This housing holds the oil round a vacuum pump, sheds up to 180 W of heat and carries the fittings. Dimensions are in mm, forward from its joint with the bracket, and up or across from the shaft.

- Bracket: M6 threads 51 to each side, at +71.5 and −46.5 up.
- Pump inside: 78 wide, −43 to +53 up, 109 forward; it is stepped, and displaces 0.54 L below +40. In front of that, an oil valve, −42 to +28 across and −6 to +23 up, to 117; an impeller, 53 diameter on the shaft, to 125; and the valve's paddle, −42 to −28 across and +3 to +9 up, to 127.
- Front: press-in sight glass, 28 diameter, at +36 up; M12 × 1.5 drain plug, 12 long, at −37.5.
- Roof, forward/across: inlet pipe 24.2/+21, its 24 × 1.5 collar flush over a 19 × 2 O-ring; mist separator 59.7/−19, 48 diameter, fed with gas from inside; ballast tube 94.2/−22, 14 diameter; M18 × 1.5 fill plug 105.2/+28.
- M4 screws: 17 across from the inlet, 14 across from the ballast tube, 17.5 fore and aft of the separator.

It holds at least 0.4 L at two thirds of the glass. We make 3,000 a year.

At 3,000 a year a die pays for itself, so the case is cast in A380, which also carries heat well. Seven fins a side run along the draw and need no slides. They stand about 9 mm high and add roughly 14 × 2 × 9 × 133 = 33,500 mm² of cooling surface.

The body narrows towards the front as draft. Its sides are 2 to 2.5 mm thick and the front 3 mm. The roof is 5.5 mm, which leaves the M4 threads at least 4 mm after the seats are milled. The front thickens to 7 mm round the glass and 12 mm at the drain plug, and both holes are cored.

Two thirds up the glass is +40. Below that the room is about 8,000 mm² in section and 130 mm long, or 1.04 L. Less the pump's 0.54 L, it holds 0.5 L of oil.

The inlet recess is 3 mm deep. With the 1.5 mm collar flush, the 2 mm O-ring is squeezed to 1.5 mm. Two 8 mm vents feed the separator.

The corners are drawn in beside the M6 screws to clear their heads. The floor's draft falls away from the drain, so the pump must be tipped for the last oil.

The model, in FreeCAD:

```python
"""Oil case.

The origin is on the joint face, 12.5 above the shaft; forward is -X, across is Y and up is Z.
CASE_FRONT, GLASS_Z, DRAIN_Z and the places of the screws and fittings are measured otherwise: x from the
bracket's face, which is 0.8 behind the joint face because of the gasket, and z from the ground, 106 below the shaft.
"""

import math

import FreeCAD as App
import Part
from FreeCAD import Vector

LEAD = 0.5  # lead-in chamfer
GASKET_SHUT = 0.8
BRACKET_W = 116
CASE_Z, CASE_FRONT, CASE_WALL, CASE_PAD, FLANGE_T, FLANGE_H = 118.5, -134, 3, 7, 7, 130
CASE_L = -CASE_FRONT - GASKET_SHUT
CASE_REAR, CASE_NOSE = (49.5, 44.5, 64.5, 64.5, 50), (48, 43, 60.5, 60.5, 49)
ROOM_REAR = (47.5, 42, 59, 61.5, 48.5)
ROOM_NOSE = (45.5, 40, 55, 58, 48)
FINS, FIN_PITCH, FIN_TIP = 7, 15.2, 58.5
CASE_SCREWS, CASE_HOLE = [(y, CASE_Z + z) for y in (-51, 51) for z in (-59, 59)], 6.4
GLASS_Z, GLASS_D = 142, 28
DRAIN_Z = 68.5
DRAIN_D = 12
DRAIN_L = 12
FILL_D = 18
FILL, BALLAST, SEPARATOR, INLET = (-106, 28), (-95, -22), (-60.5, -19), (-25, 21)
SEAT_D = {FILL: 26, BALLAST: 22, SEPARATOR: 49, INLET: 29}
SCREW_STEP = {BALLAST: (0, 14), SEPARATOR: (17.5, 0), INLET: (0, 17)}
TUBE_HOLE = {BALLAST: 14.5, INLET: 17.5}
CUP_D = 25
CUP_H = 3
VENT_D, VENT_Y = 8, 15
X, Z = Vector(1, 0, 0), Vector(0, 0, 1)


def place(x, y, z):
    """Point of the case, from x off the bracket's face, y from the shaft and z off the ground."""
    return Vector(x + GASKET_SHUT, y, z - CASE_Z)


def seat(fitting):
    """Height of a fitting's spot face in the sloping top of the case."""
    run = fitting[0] - SEAT_D[fitting] / 2 - CASE_FRONT
    return round(CASE_Z + CASE_NOSE[2] + (CASE_REAR[2] - CASE_NOSE[2]) * run / CASE_L - 0.3, 1)


def screws_of(fitting):
    (x, y), (dx, dy) = fitting, SCREW_STEP[fitting]
    return [(x - dx, y - dy), (x + dx, y + dy)]


def section_wire(x, corners):
    """Closed wire across the X axis, through corners given as (y, z, radius)."""
    points = [Vector(x, y, z) for y, z, r in corners]
    count = len(points)
    bends = []
    for i, (y, z, r) in enumerate(corners):
        before = (points[i - 1] - points[i]).normalize()
        after = (points[(i + 1) % count] - points[i]).normalize()
        half = before.getAngle(after) / 2
        run = r / math.tan(half)
        middle = points[i] + (before + after).normalize() * (r / math.sin(half) - r)
        bends.append((points[i] + before * run, middle, points[i] + after * run))
    edges = []
    for i, (start, middle, end) in enumerate(bends):
        if corners[i][2] > 0:
            edges.append(Part.Arc(start, middle, end).toShape())
        edges.append(Part.LineSegment(end, bends[(i + 1) % count][0]).toShape())
    return Part.Wire(edges)


def case_outline(side, corner, top, bottom, knee):
    """The corners are drawn in beyond the knee, to let a key reach the screws."""
    half = [(corner, -bottom), (corner + 0.5, -knee - 5), (side, -knee), (side, knee), (corner + 0.5, knee + 5), (corner, top)]
    return half + [(-y, z) for y, z in reversed(half)]


def case_section(sizes, x):
    return section_wire(x, [(y, z, 1.5) for y, z in case_outline(*sizes)])


def case_room():
    nose = CASE_WALL - CASE_L
    room = Part.makeLoft([case_section(ROOM_REAR, 0), case_section(ROOM_NOSE, nose)], True, True)
    for z, d, depth, root, tip in ((GLASS_Z, GLASS_D, CASE_PAD, 7, 4), (DRAIN_Z, DRAIN_D, DRAIN_L, 4.5, 3.5)):
        end = Vector(depth - CASE_L, 0, z - CASE_Z)
        room = room.cut(Part.makeCone(d / 2 + tip, d / 2 + root, depth, end, -X))
    # the edges of the nose, and those between the drain boss and the floor
    edges = [
        e for e in room.Edges
        if e.CenterOfMass.x < nose + 0.01
        or (e.BoundBox.XMax < DRAIN_L - CASE_L + 1 and e.BoundBox.ZMax < 1 - ROOM_NOSE[3])
    ]
    return room.makeFillet(1, edges)


def case_fin(z):
    draft = CASE_L * math.tan(math.radians(0.52))
    wires = []
    for x, d in ((0, 0), (-CASE_L, draft)):
        y, h, r = FIN_TIP - d, 4.6 / 2 - d, 2 - d
        wires.append(section_wire(x, [(y, z - h, r), (y, z + h, r), (-y, z + h, r), (-y, z - h, r)]))
    return Part.makeLoft(wires, True, True)


def case_flange():
    draft = FLANGE_T * math.tan(math.radians(2))
    wires = []
    for x, d in ((0, 0), (-FLANGE_T, draft)):
        y, z, r = BRACKET_W / 2 - d, FLANGE_H / 2 - d, 5 - d
        notch_y, notch_z = y - 7, (FINS - 1) * FIN_PITCH / 2 + d
        half = [(notch_y, notch_z, 0), (y, notch_z, 0), (y, z, r), (-y, z, r), (-y, notch_z, 0), (-notch_y, notch_z, 0)]
        wires.append(section_wire(x, half + [(-a, -b, c) for a, b, c in half]))
    return Part.makeLoft(wires, True, True)


def case_casting():
    case = Part.makeLoft([case_section(CASE_REAR, 0), case_section(CASE_NOSE, -CASE_L)], True, True)
    fins = [case_fin((i - (FINS - 1) / 2) * FIN_PITCH) for i in range(FINS)]
    case = case.multiFuse(fins).removeSplitter()
    # the roots of the fins
    roots = [
        e for e in case.Edges
        if e.Length > CASE_L - 1 and abs(e.CenterOfMass.y) < 50 and abs(e.CenterOfMass.z) < 48
    ]
    case = case.makeFillet(0.8, roots)
    case = case.fuse(case_flange()).removeSplitter()
    case = case.cut(case_room())
    # the drain is cored
    case = case.cut(Part.makeCone(DRAIN_D / 2 - 1.3, DRAIN_D / 2 - 1.7, DRAIN_L, Vector(-CASE_L, 0, DRAIN_Z - CASE_Z), X))
    # and so is the seat of the glass
    case = case.cut(Part.makeCone(GLASS_D / 2 - 0.4, GLASS_D / 2 - 0.8, CASE_PAD, Vector(-CASE_L, 0, GLASS_Z - CASE_Z), X))
    return case


def inlet_slot():
    middle = place(*INLET, seat(INLET))
    r = SEAT_D[INLET] / 2
    across, along, end = Vector(r, 0, 0), Vector(*SCREW_STEP[INLET], 0), Vector(0, r, 0)
    a, b = middle + across - along, middle + across + along
    c, d = middle - across + along, middle - across - along
    wire = Part.Wire([
        Part.LineSegment(a, b).toShape(),
        Part.Arc(b, middle + along + end, c).toShape(),
        Part.LineSegment(c, d).toShape(),
        Part.Arc(d, middle - along - end, a).toShape(),
    ])
    return Part.Face(wire).extrude(Vector(0, 0, 5))


cuts = [inlet_slot()]
for y, z in CASE_SCREWS:
    cuts.append(Part.makeCylinder(CASE_HOLE / 2, 10, place(0, y, z), -X))
for z, d in ((GLASS_Z, GLASS_D), (DRAIN_Z, DRAIN_D)):
    front = place(CASE_FRONT, 0, z)
    cuts.append(Part.makeCylinder(d / 2, DRAIN_L + 1, front, X))
    cuts.append(Part.makeCone(d / 2 + LEAD, d / 2, LEAD, front, X))
for fitting in (FILL, BALLAST, SEPARATOR):
    cuts.append(Part.makeCylinder(SEAT_D[fitting] / 2, 5, place(*fitting, seat(fitting))))
cuts.append(Part.makeCylinder(CUP_D / 2, CUP_H, place(*INLET, seat(INLET)), -Z))
for fitting, d in {FILL: FILL_D, **TUBE_HOLE}.items():
    cuts.append(Part.makeCylinder(d / 2, 8, place(*fitting, seat(fitting)), -Z))
for y in (-VENT_Y, VENT_Y):
    cuts.append(Part.makeCylinder(VENT_D / 2, 8, place(SEPARATOR[0], SEPARATOR[1] + y, seat(SEPARATOR)), -Z))
for fitting in SCREW_STEP:
    for x, y in screws_of(fitting):
        # the ballast's screws stand outside its spot face, where the top is higher
        cuts.append(Part.makeCylinder(2, 9 + 5, place(x, y, seat(fitting) - 9)))

case = case_casting()
for tool in cuts:
    case = case.cut(tool)

result = case
Part.show(result)
```
